Two bolts on each side hold a small aircraft's wing down, and this rib brings the wing's load to them. Along the chord from the leading edge, up from the flat underside, the M6 bolts stand upright at 98 and 218 mm in metal sleeves 9 mm across, whose 14 mm flanges sit 34 and 23 mm up. The section is 333 mm long and 40 mm thick, with 0.6 mm skins. Spar caps 7 mm thick lie inside both skins from 108 to 152 mm; the leading edge strip ends at 16 mm and the trailing one starts at 318 mm. Stringers of 3 × 5 mm pass on top at 52, 80, 180, 205 and 232 mm, and below at 195, 236 and 277 mm. A servo lead passes at 170 mm, 17 mm up. In a 4 g pull 290 N lifts at 115 mm. Eighty a year.

The bolts run up through the rib's edge, so the flanges set its thickness. Birch plywood of 18 mm leaves 1.9 mm of wood on each side of the 14.2 mm counterbores.

Lift presses the counterbore floors up against the sleeves' flanges. The front bolt takes most of it: 290 × 103 / 120 = 249 N on 89 mm² is 2.8 MPa, easy for plywood. The sleeves are potted in their holes.

The rib is routed, which gives square glue faces in this thickness. A round cutter can't make sharp corners, so the spar notches have round reliefs in theirs, and the stringer notches are 4.4 mm wide with round ends.

A 28 × 16 mm slot behind the spar passes the lead, and a 54 × 18 mm slot ahead of the front bolt saves weight. The wood between that slot and the sleeve hole is 11 mm wide.

CAD program (CadQuery, mm):

```python
"""Root rib."""

from math import atan2, degrees, sin, tan
import cadquery as cq

SKIN_T = 0.6
WING_CHORD = 333
WING_THICK = 40
WING_TE = 1.8
WING_UPPER = ((9, 25, 0), (26, 34, 95), (66, WING_THICK, 300), (162, WING_THICK, 260), (WING_CHORD, WING_TE, 0))
WING_LOWER = ((9, 9, 0), (22, 5, 110), (68, 0, 420), (WING_CHORD, 0, 0))
WING_EDGE = 16  # the skins lap the leading edge strip as far as edge: over ten times their thickness
WING_X = 246
SPAR_U = 115
CAP_W = 14
CAP_T = 7
INNER_CAP_W = 30  # widens each cap as far as the ailerons, so that the spar alone bears 4 g
ROOT_RIB_T, RIB_END = 18, 318
STIFFENER_W, STIFFENER_H = 3, 5  # spruce stringers under the skins
UPPER_STRINGER_US, LOWER_STRINGER_US = (52, 80, 180, 205, 232), (195, 236, 277)  # the upper skin stays smooth to over 4.5 g; the lower ones end at the ailerons
BRACKET_XS = (148, 28)
SLEEVE_D = 9
SLEEVE_HEAD = 14
SLEEVE_FLANGE = 6.5
SLEEVE_SEATS = (34, 23)
LEAD_U = 170
LEAD_W = 17
SECTION = cq.Plane(origin=(0, 0, 0), xDir=(-1, 0, 0), normal=(0, 1, 0))  # aerofoils lie in it: aft and up, with the span as normal


def inset(corners, depth):
    """The same line, depth to its right: inward from an upper line, and from a lower one if depth is negative."""
    ways = [(cq.Vector(*b[:2]) - cq.Vector(*a[:2])).normalized() for a, b in zip(corners, corners[1:])]
    rights = [cq.Vector(w.y, -w.x) for w in ways]
    shifts = [rights[0], *((a + b) * (1 / (1 + a.dot(b))) for a, b in zip(rights, rights[1:])), rights[-1]]
    return [(u + s.x * depth, w + s.y * depth, r and r - abs(depth)) for (u, w, r), s in zip(corners, shifts)]


def trace(corners):
    """A closed outline in the section, each corner rounded to its own radius."""
    outline = cq.Workplane(SECTION).moveTo(*corners[0][:2])
    for a, b, c in zip(corners, corners[1:], corners[2:]):
        corner, r = cq.Vector(*b[:2]), b[2]
        if not r:
            outline = outline.lineTo(corner.x, corner.y)
            continue
        back = (cq.Vector(*a[:2]) - corner).normalized()
        ahead = (cq.Vector(*c[:2]) - corner).normalized()
        half = back.getAngle(ahead) / 2
        start = corner + back * (r / tan(half))
        middle = corner + (back + ahead).normalized() * (r / sin(half) - r)
        end = corner + ahead * (r / tan(half))
        outline = outline.lineTo(start.x, start.y).threePointArc((middle.x, middle.y), (end.x, end.y))
    return outline.lineTo(*corners[-1][:2]).close()


def room(start, end):
    """What lies under the skins of the wing, between two places on its chord."""
    corners = inset(WING_UPPER, SKIN_T) + inset(WING_LOWER, -SKIN_T)[::-1]
    stretch = (
        cq.Workplane(SECTION)
        .pushPoints([((start + end) / 2, 0)])
        .rect(end - start, 100)
        .extrude(ROOT_RIB_T, both=True)
    )
    return trace(corners).extrude(ROOT_RIB_T / 2, both=True).intersect(stretch)


SPAR_FRONT, SPAR_BACK = SPAR_U - CAP_W / 2, SPAR_U + CAP_W / 2
INNER_CAP_BACK = SPAR_BACK + INNER_CAP_W
CAP_WS = (SKIN_T + CAP_T / 2, WING_THICK - SKIN_T - CAP_T / 2)
BOLT_US = [WING_X - x for x in BRACKET_XS]


def under_upper_skin(u):
    """A place on the inner face of the upper skin, with its slope."""
    piece = room(u - STIFFENER_W / 2, u + STIFFENER_W / 2)
    front, back = (piece.faces(end).vertices(">Z").val().Center() for end in (">X", "<X"))
    return -(front.x + back.x) / 2, (front.z + back.z) / 2, degrees(atan2(back.z - front.z, front.x - back.x))


UPPER_STRINGER_SEATS, LOWER_STRINGER_SEATS = [under_upper_skin(u) for u in UPPER_STRINGER_US], [(u, SKIN_T, 0) for u in LOWER_STRINGER_US]


def wing_rib():
    """Notched for the spar caps and the stringers, with a way for the lead."""
    notch, wide = (SPAR_FRONT + INNER_CAP_BACK) / 2, CAP_W + INNER_CAP_W
    rib = room(WING_EDGE, RIB_END)
    for w, way in zip(CAP_WS, (-1, 1)):
        rib = (
            rib.pushPoints([(notch, w + way * 5)])
            .rect(wide + 0.5, CAP_T + 10)
            .extrude(ROOT_RIB_T, both=True, combine="cut")
            # reliefs for the cutter
            .pushPoints([(notch + k * (wide / 2 - 1.15), w - way * (CAP_T / 2 - 1.4)) for k in (-1, 1)])
            .circle(2.2)
            .extrude(ROOT_RIB_T, both=True, combine="cut")
        )
    for u, w, slope in UPPER_STRINGER_SEATS + LOWER_STRINGER_SEATS:
        # as wide and as round as the cutter leaves them
        rib = (
            rib.pushPoints([(u, w)])
            .slot2D(2 * STIFFENER_H - 2 + 4.4, 4.4, 90 + slope)
            .extrude(ROOT_RIB_T, both=True, combine="cut")
        )
    return (
        rib.pushPoints([(LEAD_U, LEAD_W)])
        .slot2D(28, 16)
        .extrude(ROOT_RIB_T, both=True, combine="cut")
        .pushPoints([(55, 19)])
        .slot2D(54, 18)
        .extrude(ROOT_RIB_T, both=True, combine="cut")
    )


def make_root_rib():
    """The bolt sleeves are potted in its counterbores, and the skin is glued on it all round them, so that no rain gets in."""
    rib = wing_rib()
    for u, w in zip(BOLT_US, SLEEVE_SEATS):
        rib = (
            rib.copyWorkplane(cq.Workplane("XY", origin=(0, 0, w + SLEEVE_FLANGE)))
            .pushPoints([(-u, 0)])
            .cboreHole(SLEEVE_D + 0.1, SLEEVE_HEAD + 0.2, SLEEVE_FLANGE, w + SLEEVE_FLANGE + 3)
        )
    return rib


result = make_root_rib()
```
